Two circuit boards ride on a lifting carriage, near ink and dust, and need a housing that a separate lid closes from the front. 300 a year.

Datum: on the carriage plate's front face, 38 below its top edge; x sideways, y forward, z up.

- The plate has M4 threads at x ±32, z 12 and 30. It backs nothing above z 38.
- Boards: 86 × 100, with M3 holes 77 × 91 apart, and 86 × 60, with holes 77 × 51 apart. Both stand at y 8, with plugs 12 high.
- Cables rise from a drag chain that ends at z −13, between x −47 and −12 and y 23 and 43. More cables leave downward.
- Above z 228 the raised carriage would touch the ceiling. A bracket stands at x 63.
- The carriage speeds up at 5 m/s².
- Boards must come out without taking the housing off.

The boards go one above the other, which gives a tall, narrow case: 95 wide, 213 high and 44 deep. It ends 15 under the ceiling limit. Folded 1.5 mm 5052-H32 needs no tool at 300 a year and adds little to the lifted weight. It is powder coated.

Only the lowest 38 mm lies against the plate, so all four screws sit there. The folded sides stiffen the 175 mm that stands free above.

The front is fully open: boards lift straight off their eight pressed-in M3 standoffs, and the mounting screws can be reached from the front. Four M3 clinch nuts in the sides hold the lid.

The bottom has a notch 78 wide and 32 deep, open to the front. Cables with their plugs already on can be laid in, which a closed hole wouldn't allow.

CAD program (CadQuery, mm):

```python
"""Board housing."""

import cadquery as cq

CLEAR = {3: 3.4, 4: 4.5, 5: 5.5, 6: 6.6, 8: 9}  # ISO 273 medium
CLINCH_HOLE, STANDOFF_HOLE = {3: 4.2, 4: 5.4, 6: 8.7}, {3: 4.2, 4: 7.1}
SHEET = 1.5
CASE_W = 95
CASE_H = 213
CASE_D = 44
CASE_SCREWS = [(x, z) for x in (-32, 32) for z in (12, 30)]
LID_SCREW_Y = 10
LID_SCREW_Z = 25
BOARD_EDGE = 4.5
CARRIAGE_BOARD, HEAD_BOARD, CARRIAGE_BOARD_Z, HEAD_BOARD_Z = (86, 100), (86, 60), 90, 175


def board_holes(size):
    return [(a * (size[0] / 2 - BOARD_EDGE), b * (size[1] / 2 - BOARD_EDGE)) for a in (-1, 1) for b in (-1, 1)]


CASE_STANDOFFS = [(x, at + z) for size, at in ((CARRIAGE_BOARD, CARRIAGE_BOARD_Z), (HEAD_BOARD, HEAD_BOARD_Z)) for x, z in board_holes(size)]


def back_holes(spots, d):
    """Cutters through the back sheet, at (x, z)."""
    return cq.Workplane("XZ").pushPoints(spots).circle(d / 2).extrude(-SHEET)


def fold(width, depth, length):
    """A folded channel along z that opens toward +y, with an inside bend radius of one sheet."""
    t = SHEET
    outer = (
        cq.Workplane("XY")
        .box(width, depth, length, centered=(True, False, True))
        .edges("|Z and <Y")
        .fillet(2 * t)
    )
    inner = (
        cq.Workplane("XY")
        .box(width - 2 * t, depth - t, length, centered=(True, False, True))
        .edges("|Z and <Y")
        .fillet(t)
        .translate((0, t, 0))
    )
    return outer.cut(inner)


def lid_screws(height, depth):
    return [(depth - LID_SCREW_Y, z) for z in (LID_SCREW_Z, height - LID_SCREW_Z)]


def open_case(width, height, depth, screws):
    """A folded tray that opens toward +y, with clinch nuts in its sides."""
    corner = 2 * SHEET + 0.5
    sides = fold(width, depth, height - 2 * corner)
    ends = fold(height, depth, width - 2 * corner).rotate((0, 0, 0), (0, 1, 0), 90)
    nuts = (
        cq.Workplane("YZ", origin=(-width / 2, 0, 0))
        .pushPoints(lid_screws(height, depth))
        .circle(CLINCH_HOLE[3] / 2)
        .extrude(width)
    )
    return (
        sides.union(ends)
        .translate((0, 0, height / 2))
        .cut(back_holes(screws, CLEAR[4]))
        .cut(nuts)
    )


cable_way = (
    cq.Workplane("XY")
    .center(0, CASE_D)
    .rect(CASE_W - 17, 2 * CASE_D - 24)
    .extrude(SHEET)
    .edges("|Z")
    .fillet(4)
)

result = (
    open_case(CASE_W, CASE_H, CASE_D, CASE_SCREWS)
    .cut(back_holes(CASE_STANDOFFS, STANDOFF_HOLE[3]))
    .cut(cable_way)
)
```
